A capacitor box that stands outdoors in driving rain needs a cover, 2,000 a year, that one electrician can unscrew and lift straight off. Measured from the tops of the walls, which are 284 mm wide and 226 mm deep outside, four M5 screws with 9.5 mm heads enter the left and right walls 5.4 mm down, 94 mm either side of mid-depth; a name plate on the front begins 13.9 mm down, and the nearest 480 V part lies 18.4 mm down and must keep 9.5 mm of air. A foam seal 285.6 × 228.6 mm outside, 10 mm wide and 4 mm thick, lies on the walls and must be squeezed by about a third; the cover also carries an earth tab below and a 91 × 71 mm label on top, and people lean on its middle with 200 N.

Rain must run off outside the seal, so the cover is a shallow pan whose skirt hangs 11.9 mm over the walls. That depth seats the whole screw head and stops 2 mm above the name plate.

I laser-cut and fold it from 1.5 mm mild steel, which needs no drawing die at 2,000 a year. The corners are welded, because open folds would leave gaps at the foam's edge. Powder coat follows.

Supported on all four walls, the top dips about 0.0139 × 200 × 226²/64,900 = 2.2 mm under a leaning hand. Even with the remaining 2.6 mm of foam crushed flat, about 16 mm of the 21 mm to live metal remains. This is to be tested.

The skirt clears the walls by 1 mm at the sides and 1.5 mm at front and back, so it passes over a painted, welded box. The 6 mm screw holes sit 9.1 mm below the top. The foam pushes the lid up until their lower edges bear on the screws, which sets the squeeze.

The model, in OpenSCAD:

```openscad
// Lid. The skirts meet corner to corner; the dressed welds that fill the corners are left out
// The origin is the middle of the top face, 4.1 mm above the tops of the walls;
// HEIGHT and LID_SCREW_Z are measured up from the underside of the box's feet.

$fn = 96;

HEIGHT = 368;
T = 1.5;  // 16 gauge steel
BEND_R = 1.2;
BEND_OUT = BEND_R + T;
SCREW_HOLE = 6;
LID_W = 289;
LID_D = 232;
LID_H = 16;
LID_SEAM = 0.15;
LID_SCREW_Y = 94;
LID_SCREW_Z = 358.5;
LID_HOLE_UP = 0.4;  // the gasket lifts the lid until its holes bear under the screws
LID_HOLE_Z = LID_SCREW_Z + LID_HOLE_UP - HEIGHT;
LAP = 1;  // the flange's run into the flat sheet
EPS = 0.1;

// A square bend and its leg: the sheet runs along +x to the outer corner at the origin, and turns down.
module flange(height, span, t = T, r = BEND_R) {
    rotate([-90, 0, 0])
        linear_extrude(height = span, center = true) {
            translate([-r - t, r + t])
                intersection() {
                    difference() {
                        circle(r + t);
                        circle(r);
                    }
                    translate([0, -r - t]) square(r + t);
                }
            translate([-t, r + t]) square([t, height - r - t]);
            translate([-r - t - LAP, 0]) square([LAP, t]);
        }
}

// One side of the lid, on +x: the bend, and the skirt that reaches out to the corner seams.
module side(across, along) {
    translate([across / 2, 0, 0]) {
        flange(LID_H, along - 2 * BEND_OUT);
        translate([-T, -along / 2 + T + LID_SEAM, -LID_H])
            cube([T, along - 2 * (T + LID_SEAM), LID_H - BEND_OUT]);
    }
}

difference() {
    union() {
        translate([-LID_W / 2 + BEND_OUT, -LID_D / 2 + BEND_OUT, -T])
            cube([LID_W - 2 * BEND_OUT, LID_D - 2 * BEND_OUT, T]);
        for (a = [0, 180]) {
            rotate([0, 0, a]) side(LID_W, LID_D);
            rotate([0, 0, a + 90]) side(LID_D, LID_W);
        }
    }
    for (y = [-LID_SCREW_Y, LID_SCREW_Y])
        translate([0, y, LID_HOLE_Z])
            rotate([0, 90, 0])
                cylinder(d = SCREW_HOLE, h = LID_W + 2 * EPS, center = true);
}
```
